- Together with a second half, grips a chromed piston rod and carries the shaft of a position sensor along with it. One a year.
- Datum: the rod's axis. The rod measures 9.93 mm before plating and 9.96 mm over its chrome.
- The other half lies across the rod and has two M4 threads, 9.5 mm to each side of the axis and square to it. Screws M4 x 25 come in from this part's back.
- The halves must pull up on the rod before they meet.
- The grip must not slip, or the joint's position reads wrong; the sensor itself pulls with only a few newtons.
- With the rod fully in, the ram's end face is 8 mm from the clamp.
- Clean indoor air, some oil film.

The cap only has to press on the rod, so it is a small block cut from 8 mm S355 plate, with the two screw holes drilled in from the back.

Its hollow should not bear on two lines that would mark the chrome. At 9.93 mm, the rod's size before plating, it would be 0.03 mm smaller than the chromed rod, and its two edges would touch first. So it is 10 mm across, 0.04 mm more than the chromed rod: it bears from its middle outward and the edges stay clear. The other half is drawn with a 9.93 mm hollow, whose edges would still mark the rod; its designer is asked to open it to 10 mm too. The face is set back 0.5 mm from the rod's axis. With the same on the other half, a gap of just under 1 mm stays open, and the screws' full pull goes into the rod.

Behind the rod there are 4 mm of steel. The block is 28 mm wide, which leaves a little over 2 mm outside each 4.5 mm screw hole and about as much between hole and rod.

The 8 mm thickness leaves 1.75 mm above and below each hole, enough for screws that are only tightened to hold a light sensor.

CAD program (CadQuery, mm):

```python
"""Clamp cap 10."""

import cadquery as cq

SLIM_RAM_ROD = 10
CLAMP_T, CLAMP_WALL, CLAMP_EAR, CLAMP_GAP = 8, 4, 9, 1
CLEARANCE = {4: 4.5}


def clamp_depth(rod_d):
    return rod_d / 2 + CLAMP_WALL


def clamp_screws(rod_d):
    """On the back of the cap, which is drawn with its back toward +X."""
    return [(s * (rod_d + CLAMP_EAR) / 2, 0) for s in (-1, 1)]


def make_clamp_cap(rod_d):
    """Half of a clamp on a piston rod: the cap. A gap stays between the two."""
    depth = clamp_depth(rod_d)
    return (
        cq.Workplane("XY", origin=(CLAMP_GAP / 2, 0, 0))
        .box(depth - CLAMP_GAP / 2, rod_d + 2 * CLAMP_EAR, CLAMP_T, centered=(False, True, False))
        .cut(cq.Workplane("XY").circle(rod_d / 2).extrude(CLAMP_T))  # 0.04 wider than the chromed rod, so that the edges stay clear of it
        .copyWorkplane(cq.Workplane("YZ", origin=(depth, 0, CLAMP_T / 2)))
        .pushPoints(clamp_screws(rod_d))
        .hole(CLEARANCE[4])
    )


result = make_clamp_cap(SLIM_RAM_ROD)
```
